Holds the upper end of a coil spring that presses a robot's drive wheel onto the floor. The spring comes up through a slot in the chassis plate.

From the plate's top face and the slot's middle:
- The slot is 30 mm long, fore and aft, and 22 mm wide.
- The spring's upper end lies 26 mm above the plate. The spring is 16 mm outside and 12.4 mm inside.
- Its lower end swings fore and aft with the wheel arm, so it needs the slot's full length at the plate.
- Two M4 threads in the plate lie 18 mm to either side of the middle, across the slot.
- Room: 40 mm up, but only 8 mm beyond 16 mm toward the robot's middle. Away from the middle the plate ends at 23.5 mm, and the tyre runs 2 mm past its edge. Aft, a sensor on the plate begins at 20 mm.

Force: 17 N with the wheel hanging, 56 N riding, 87 N at the upper stop, over and over. Floor dust gets in. Make 2,000 a year.

The spring needs a roof 26 mm above the plate, a centre to sit on, and room to swing below. A hollow oval dome on a flange does all three. I mould it in PA6-GF30, which keeps its stiffness under a load that never goes away.

The cavity starts at the slot's 30 x 22 mm and narrows by 4 degrees a side to about 26 x 18 mm at the roof. The 16 mm spring clears the walls and the part leaves its core easily. Walls are about 2.7 mm, roof and flange 3 mm.

A spigot, 11.9 mm across and 4 mm long, hangs from the roof and centres the coil with 0.25 mm of play all round. It is cored from above so that it doesn't become a thick lump that sinks.

Two 4.5 mm holes in the 46 x 38 mm flange take the screws; each carries 87 / 2 = 44 N at the upper stop.

The model, in build123d:

```python
"""Spring cup."""

from build123d import *

WALL = 3
THIN = 2.5
CLEAR = {2.5: 2.9, 2.9: 3.4, 3: 3.4, 3.5: 4, 4: 4.5, 5: 5.5, 6: 6.6, 8: 9}  # clearance holes, by screw
SIDES = (1, -1)  # right (+x), left


def both(*places):
    """The places, and their mirror images on the left."""
    return [(side * x, y) for side in SIDES for x, y in places]


PLATE_Z = 104
CHASSIS_T = 6
PLATE_TOP = PLATE_Z + CHASSIS_T
SPRING_Z = 94
CUP_EAR = 18
SPRING_WAY = (30, 22)
WHEEL_SPRING = dict(wire=1.8, outer=16, active_coils=8, free_length=54, fitted_length=42)  # it presses with 56 N at its fitted length
CUT = Mode.SUBTRACT


def draw(sketch, z0, z1, draft=0, on=Plane.XY, mode=Mode.ADD):
    """Extrudes a sketch from z0 to z1 along a plane's normal; with draft it narrows toward z1."""
    with BuildPart() as feature:
        extrude(sketch, amount=abs(z1 - z0), dir=(0, 0, 1), taper=draft)
        if z1 < z0:
            mirror(about=Plane.XY, mode=Mode.REPLACE)
    add(on.offset(z0).location * feature.part, mode=mode)


def rod(d, z0, z1, at=((0, 0),), draft=0, on=Plane.XY, mode=Mode.ADD):
    """Round bosses of diameter d at z0."""
    with BuildSketch() as sketch, Locations(*at):
        Circle(d / 2)
    draw(sketch.sketch, z0, z1, draft, on, mode)


def hole(d, z0, z1, at=((0, 0),), draft=0, on=Plane.XY):
    rod(d, z0, z1, at, draft, on, CUT)


def slab(w, h, r, z0, z1, at=((0, 0),), draft=0, on=Plane.XY, mode=Mode.ADD, turn=0):
    """Pads of w by h at z0 with corner radius r; at half the height they are oval."""
    with BuildSketch() as sketch, Locations(*at):
        if 2 * r >= h:
            SlotOverall(w, h, rotation=turn)
        elif r:
            RectangleRounded(w, h, r, rotation=turn)
        else:
            Rectangle(w, h, rotation=turn)
    draw(sketch.sketch, z0, z1, draft, on, mode)


def pocket(w, h, r, z0, z1, at=((0, 0),), draft=0, on=Plane.XY, turn=0):
    slab(w, h, r, z0, z1, at, draft, on, CUT, turn)


top, (length, w) = SPRING_Z + WHEEL_SPRING["fitted_length"] - PLATE_TOP, SPRING_WAY
spigot = WHEEL_SPRING["outer"] - 2 * WHEEL_SPRING["wire"] - 0.5
with BuildPart() as cup:
    slab(2 * CUP_EAR + 10, length + 8, 9, 0, WALL)
    slab(length + 2 * THIN, w + 2 * THIN, w, WALL, top + WALL, draft=4, turn=90)
    pocket(length, w, w, 0, top, draft=4, turn=90)
    rod(spigot, top, top - 4, draft=4)
    hole(spigot - 2 * THIN, top + WALL, top - 4 + THIN, draft=4)
    hole(CLEAR[4], 0, WALL, both((CUP_EAR, 0)))

result = cup.part
```
